- Holds a pin or a splined gear on its seat, under one M6 screw in the end of the pin or shaft.
- Used at four places in a robot arm, so 100 a year; one part should serve all.
- The pins are 24 mm across and end 1 mm below the face of their eye. The shafts are 24.8 mm across and end 0.5 mm below the face of their gear.
- It must bear on the eye or the gear, never on the pin or shaft.
- One eye has a round recess, 30 mm across.
- The screw's collar is 13.6 mm across.
- Axial load up to 1 kN, with vibration. Some places are greased, others open to workshop air.

A plain disc does all four jobs. Its outside has to pass 24.8 mm and stay within 30 mm, so I make it 28 mm. That leaves a bearing ring about 1.6 mm wide round the shafts and 1 mm of room all round in the recess.

Because the pin or shaft ends short of the face, the disc bridges the hole and the screw clamps the pin or the gear on its seat. Both are press fits and must be pressed home first; the disc is not there to draw them in. It bends under the screw, so it is 3 mm thick rather than a thin standard washer. Even so, it folds at about 7 kN (2π × 355 MPa × 3²/4 × 10.7 mm from hole to rim / 7.5 mm of lever), and a class 10.9 M6 at its usual torque pulls with 10 kN or more, which would dish the disc toward the pin or shaft. So tighten the screw to 4 N m only, with thread lock against the vibration. That gives about 3.3 kN: three times the axial load, under half of what folds the disc, and a sag of less than 0.1 mm. The hole is 6.6 mm, the normal clearance for M6, and the collar covers it well.

It is laser-cut from S355 plate. Nothing on it needs machining, and both faces are alike, so it cannot be fitted the wrong way round. Blackening is enough protection indoors.

CAD program (FreeCAD, mm):

```python
"""End washer."""

import FreeCAD as App
import Part
from FreeCAD import Vector

CLEARANCE = {3: 3.4, 4: 4.5, 5: 5.5, 6: 6.6, 8: 9, 10: 11, 12: 13.5, 16: 17.5, 20: 22}

END_WASHER = (28, 3)  # under an M6 screw in a shaft's end, set with thread lock at 4 N m only: the disc folds at about 7 kN

disc = Part.makeCylinder(END_WASHER[0] / 2, END_WASHER[1])
hole = Part.makeCylinder(CLEARANCE[6] / 2, END_WASHER[1] + 2, Vector(0, 0, -1))

result = disc.cut(hole)
Part.show(result)
```
